Under a robot's elbow hangs an aluminium gear housing, open at the bottom. This part closes it and keeps the oil in.

Datum: the pinion's axis, x and y on the housing's flat lower face.

- Housing outline: corners at (−57, −55), (57, −55), (67, 50), (59, 111), (−17, 111) and (−57, 42), rounded to 12 mm; draft takes 0.6 mm off all round at this face.
- Four M6 screws pass through part and housing into the elbow, at (−46, −44), (46, −44), (57, 30) and (−45, 34). Each is tightened to 9 kN; heads are 10 mm across.
- M5 threads in the housing at (−7, 102) and (49, 102).
- The nearest turning part ends 6 mm inside the face.
- The joint is sealed with liquid sealant.
- Outside, it meets splashes and cleaning. 1,500 a year.

The four long screws clamp the whole housing through this lid, so it is a load-bearing washer as well as a cover. Under each head 9 kN presses on 44 mm², about 200 MPa. Mild steel S235 bears that; a cast aluminium lid would creep under the heads and let the screws go slack.

I use 4 mm plate, flat on both sides. Sealant needs no groove, and with 6 mm free inside, the lid needs no dish either.

Its outline follows the housing's nominal one, set in by 1.5 mm. With the draft taken off, the edge lies about 0.9 mm inside the casting, so it doesn't overhang where the casting varies a little.

The holes are 6.6 and 5.5 mm. Everything is a plain contour, so it is laser-cut and then painted. The inner face is masked, and so are 12 mm circles round all six holes on the outside: paint under the heads or in the joint would creep and let the screws go slack, and the sealant holds better on clean steel. The bare rims round the heads are touched up once the screws are tight.

CAD program (FreeCAD, mm):

```python
"""Pinion lid. Its inner face, which lies on the housing, is at z = 4; z = 0 is the outside."""

import FreeCAD as App
import Part
from FreeCAD import Vector

CLEAR = {3: 3.4, 4: 4.5, 5: 5.5, 6: 6.6, 8: 9, 10: 11, 12: 13.5}


def corners(points, radius):
    """The outline of a polygon (u, v) with rounded corners."""
    points = [Vector(u, v, 0) for u, v in points]
    ring = []
    for before, here, after in zip(points[-1:] + points[:-1], points, points[1:] + points[:1]):
        a, b = (before - here).normalize(), (after - here).normalize()
        ring.append((here + (a + b) * (radius / abs(a.cross(b).z)), radius))
    return ring


def inset(outline, by):
    return [(centre, r - by) for centre, r in outline]


PINION_CASE = corners([(-57, -55), (57, -55), (67, 50), (59, 111), (-17, 111), (-57, 42)], 12)
PINION_LID = 4
# Thread size and places
PINION_CASE_BOLTS = (6, [(-46, -44), (46, -44), (57, 30), (-45, 34)])
PINION_LID_BOLTS = (5, [(-7, 102), (49, 102)])


def arcs(outline):
    """Start, middle and end of the arc that each circle gives to a convex outline with equal radii."""
    normals = [(b[0] - a[0]).cross(Vector(0, 0, 1)).normalize()
               for a, b in zip(outline, outline[1:] + outline[:1])]
    return [(centre + start * r, centre + (start + end).normalize() * r, centre + end * r)
            for (centre, r), start, end in zip(outline, normals[-1:] + normals[:-1], normals)]


def sketch(outline):
    bends = arcs(outline)
    edges = []
    for a, b in zip(bends, bends[1:] + bends[:1]):
        edges.append(Part.Arc(*a).toShape())
        edges.append(Part.LineSegment(a[2], b[0]).toShape())
    return Part.Face(Part.Wire(edges))


def flat_piece(outline, thick, *bolt_sets):
    """A piece cut from sheet, with clearance holes."""
    piece = sketch(outline).extrude(Vector(0, 0, thick))
    for m, places in bolt_sets:
        for u, v in places:
            piece = piece.cut(Part.makeCylinder(CLEAR[m] / 2, thick + 2, Vector(u, v, -1)))
    return piece


result = flat_piece(inset(PINION_CASE, 1.5), PINION_LID, PINION_CASE_BOLTS, PINION_LID_BOLTS)
Part.show(result)
```
